We need the cross frame behind the batteries of a 30 kg survey drone, at 150 a year. y is from the centre plane, z from the ground.

The fuselage skins leave about 245 mm of width, and z 151 upward. Stay below z 373, where a hatch begins. A joining strip, 30 wide and 0.4 thick, runs along the bottom of the skin.

Four batteries rest against the front face, out to y 92, z 197 to 333. These plates end in the frame:
- battery floor, tabs 16 x 3 at y ±76, z 195.5;
- keel, tabs 3 x 10 at y 0, z 164 and 184, with 1.6 mm corner reliefs at their roots;
- longerons from behind, tabs 3 x 16 at y ±62, z 300.

A 20 x 1.5 strap passes on each side of the batteries at y ±94.4, z 265. Leads up to 6 mm pass at y ±106, z 229 to 247.

In a hard landing the keel pulls down with 580 N and the floor with about 300 N.

Everything here meets at right angles, so a flat plate with slots does the job and sets the other plates in line. I rout it from 3 mm phenolic laminate: stiff, insulating next to the power leads, and free of tooling cost.

The two keel tabs are the hard spot. The slots' corner reliefs leave only 0.94 mm of flat under each, and the keel's own reliefs leave 1.97 mm of the plate's thickness to bear on, so 580 N gives 580/(2 × 0.94 × 1.97) = 157 MPa. The laminate takes about 150 MPa on edge, so the tabs don't hold dry: the glue on their sides must carry the load. Between the reliefs it has 4 × 7.9 × 3 = 95 mm² and sees 580/95 = 6.1 MPa, where epoxy takes about 15 MPa. So both sides of these tabs must be glued over the plate's full thickness. I keep the lower windows 14 mm off the centre to leave solid plate beside those slots. The floor's tabs have 13.9 mm of flat each and see only 300/(2 × 13.9 × 3) = 3.6 MPa.

Each slot has 0.1 mm a side for glue, and a round relief in its corners so that a square tab seats. The strap slots are 3 x 21 mm, the lead ways 10 x 30 mm with round ends.

Six windows take out weight and leave a post in the middle and bars behind the batteries. The bottom is flat where the joining strip passes. The top ends at z 370, with a 92 mm wide opening down to z 336.

The model, in build123d:

```python
"""Main frame, drawn flat: the model's x is the brief's y, its y is the brief's z, and the plate's thickness lies evenly about the model's z = 0."""

import functools
import math
from bisect import bisect
from build123d import *

LENGTH = 1830
BOND = 0.1  # glue line under a skin
FIT = 0.1  # glue line a side in slots and seats
PLATE = 3
RELIEF = 1.6
STRIP = 0.4
HULL_STRIP = 30
HULL = ((3, 249, 233, 8), (15, 264, 225, 19), (45, 292, 208, 40), (110, 335, 182, 73), (220, 374, 158, 106), (380, 398, 144, 125), (560, 400, 148, 125),
        (740, 387, 163, 112), (930, 366, 182, 92), (1100, 348, 199, 75), (1255, 335, 211, 62), (1450, 322, 224, 48), (1650, 313, 234, 39), (LENGTH, 309, 239, 35))
OVAL = ((0, 1), (0.68, 1), (1.26, 0.66), (1.26, -0.66), (0.68, -1), (0, -1))  # poles of half a section, in half widths and half heights
HULL_WALL = 1.2
MAIN_FRAME_X = 594
MAIN_FRAME_TOP = 370
TAB = 16
FLOOR_TAB_Y = 76
LONGERON_TAB_Z = 300
KEEL_TAB = 10
KEEL_TAB_Z = (164, 184)
FLOOR_Z = 197
TRAY_Z = 334
LONGERON_Y = 62
FLANK_WAY = (106, 238, 10, 30)
PACK = (210, 92, 68)
STRAP = (20, 1.5)


def fair(rows, per):
    """Rows at `per` steps between each two given ones, on a natural spline through them."""
    steps = [math.dist(a[:4], b[:4]) ** 0.7 for a, b in zip(rows, rows[1:])]
    columns = []
    for v in zip(*rows):
        bend, carry = [0.0] * len(v), [0.0] * len(v)
        for i in range(1, len(v) - 1):
            a, b = steps[i - 1], steps[i]
            pivot = 2 * (a + b) - a * carry[i - 1]
            carry[i], bend[i] = b / pivot, (6 * ((v[i + 1] - v[i]) / b - (v[i] - v[i - 1]) / a) - a * bend[i - 1]) / pivot
        for i in range(len(v) - 2, 0, -1):
            bend[i] -= carry[i] * bend[i + 1]
        columns.append([(1 - t) * v[i] + t * v[i + 1] + h * h / 6 * (((1 - t) ** 3 - 1 + t) * bend[i] + (t ** 3 - t) * bend[i + 1]) for i, h in enumerate(steps) for t in (k / per for k in range(per))] + [v[-1]])
    return list(zip(*columns))


def between(rows, x):
    """The row at x, on a straight line between its neighbours or on from the last two."""
    i = min(max(bisect([r[0] for r in rows], x) - 1, 0), len(rows) - 2)
    t = (x - rows[i][0]) / (rows[i + 1][0] - rows[i][0])
    return tuple(a + (b - a) * t for a, b in zip(rows[i], rows[i + 1]))


@functools.cache
def lines(rows, inset=0.0):
    """Close rows (station, upper edge, lower edge, half width) of the surface that lies `inset` inside a body."""
    fine, out = fair(rows, 24), []
    for k, (x, top, bottom, half) in enumerate(fine):
        a, b = fine[max(k - 1, 0)], fine[min(k + 1, len(fine) - 1)]
        slopes = [way * (b[i] - a[i]) / (b[0] - a[0]) for i, way in ((1, 1), (2, -1), (3, 1))]
        lean = math.sin((math.atan(slopes[0]) + math.atan(slopes[1])) / 4 + math.atan(slopes[2]) / 2)
        up, down, side = (inset * min(math.hypot(1, s) - s * lean, 1.5) for s in slopes)
        out.append((x + inset * lean, top - up, bottom + down, half - side))
    return out


def bezier(poles, t):
    n = len(poles) - 1
    return tuple(sum(math.comb(n, i) * t ** i * (1 - t) ** (n - i) * p[k] for i, p in enumerate(poles)) for k in range(len(poles[0])))


def oval(row):
    """Poles of the left half of a section, from the crown to the keel."""
    x, top, bottom, half = row
    return [(x, -u * half, (top + bottom) / 2 + v * (top - bottom) / 2) for u, v in OVAL]


def on_body(rows, x, inset=0.0, z=None, y=None, up=1):
    """The point of a body's left side at x and a height z, or at x and a distance y from the middle, above or below."""
    poles = oval(between(lines(rows, inset), x))
    lo, hi = (0.0, 1.0) if y is None else (0.5 - 0.5 * up, 0.5)
    for _ in range(40):
        p = bezier(poles, t := (lo + hi) / 2)
        lo, hi = (t, hi) if (p[2] > z if y is None else -p[1] < y) else (lo, t)
    return Vector(p)


def rounded(corners, radius):
    """A polygon with rounded corners."""
    face = Face(Wire.make_polygon(corners))
    face = face if face.normal_at().Z > 0 else Face(Wire.make_polygon(corners[::-1]))
    return face.fillet_2d(radius, face.vertices()) if radius else face


def slab(width, height, radius, x=0.0, y=0.0):
    return rounded([(x + a * width / 2, y + b * height / 2) for a, b in ((-1, -1), (1, -1), (1, 1), (-1, 1))], radius)


def disc(d, x=0.0, y=0.0):
    return Face(Wire.make_circle(d / 2, Plane((x, y, 0))))


def frame_face(x, thick, rows=HULL, wall=HULL_WALL):
    """The section that a frame fills inside a body."""
    faces = [between(lines(rows, wall + BOND), x + d * thick / 2) for d in (-1, 1)]
    poles = [p[1:] for p in oval((x, min(r[1] for r in faces), max(r[2] for r in faces), min(r[3] for r in faces)))]
    return Face(Wire([Edge.make_bezier(*poles), Edge.make_bezier(*((-y, z) for y, z in poles[::-1]))]))


def seam_flats(x, thick, ups, rows=HULL, wall=HULL_WALL, width=HULL_STRIP):
    """What is cut off a frame's top (1) or bottom to let a joining strip pass."""
    edges = [up * min(up * on_body(rows, x + d * thick / 2, wall + 2 * BOND + STRIP, y=width / 2, up=up).Z for d in (-1, 1)) for up in ups]
    return [span(-200, 200, z, z + up * 20) for z, up in zip(edges, ups)]


def reliefs(face, size):
    """A round relief in each sharp inside corner: the cutter turns in it, and a square tab seats."""
    discs = []
    for wire in face.wires():
        edges = wire.order_edges()
        for before, after in zip(edges, edges[1:] + edges[:1]):
            corner, inward = after.position_at(0), after.tangent_at(0) - before.tangent_at(1)
            if inward.length > 0.8 and not face.is_inside(corner + inward.normalized() * 0.05):
                discs.append(disc(size, *tuple(corner + inward.normalized() * (size / 2 - 0.05))[:2]))
    return discs


def plate(thick, outline, *cutouts, relief=RELIEF):
    """A flat piece about its middle plane. The outline may be several faces that overlap."""
    with BuildPart() as part:
        with BuildSketch() as sketch:
            add(outline)
            for cutout in cutouts:
                add(cutout, mode=Mode.SUBTRACT)
            for corner in reliefs(sketch.face(), relief):
                add(corner, mode=Mode.SUBTRACT)
        extrude(amount=thick / 2, both=True)
    return part.part


def span(x0, x1, y0, y1, radius=0):
    return slab(abs(x1 - x0), abs(y1 - y0), radius, (x0 + x1) / 2, (y0 + y1) / 2)


def mortise(width, height, x, y):
    """The slot that takes a tab of this section."""
    return slab(width + 2 * FIT, height + 2 * FIT, 0, x, y)


def above(z):
    return span(-300, 300, z, 600)


def floor_slots():
    return [mortise(TAB, PLATE, y, FLOOR_Z - PLATE / 2) for y in (-FLOOR_TAB_Y, FLOOR_TAB_Y)] + [mortise(PLATE, KEEL_TAB, 0, z) for z in KEEL_TAB_Z]


def flank_ways():
    y, z, width, height = FLANK_WAY
    return [slab(width, height, width / 2 - 0.5, side * y, z) for side in (-1, 1)]


def longeron_slots():
    return [mortise(PLATE, TAB, y, LONGERON_TAB_Z) for y in (-LONGERON_Y, LONGERON_Y)]


windows = [span(side * inner, side * outer, low, high, 10) for side in (-1, 1) for inner, outer, low, high in ((8, 86, 208, 250), (8, 50, 262, 324), (14, 54, 166, 190))]
strap = [slab(STRAP[1] + 1.5, STRAP[0] + 1, 0, side * (PACK[1] + 1.5 * STRAP[1] + 0.3), FLOOR_Z + PACK[2]) for side in (-1, 1)]

result = plate(PLATE, frame_face(MAIN_FRAME_X, PLATE), above(MAIN_FRAME_TOP), span(-46, 46, TRAY_Z + 2, 400, 8), *windows, *strap, *flank_ways(), *floor_slots(), *longeron_slots(),
             *seam_flats(MAIN_FRAME_X, PLATE, [-1]))
```
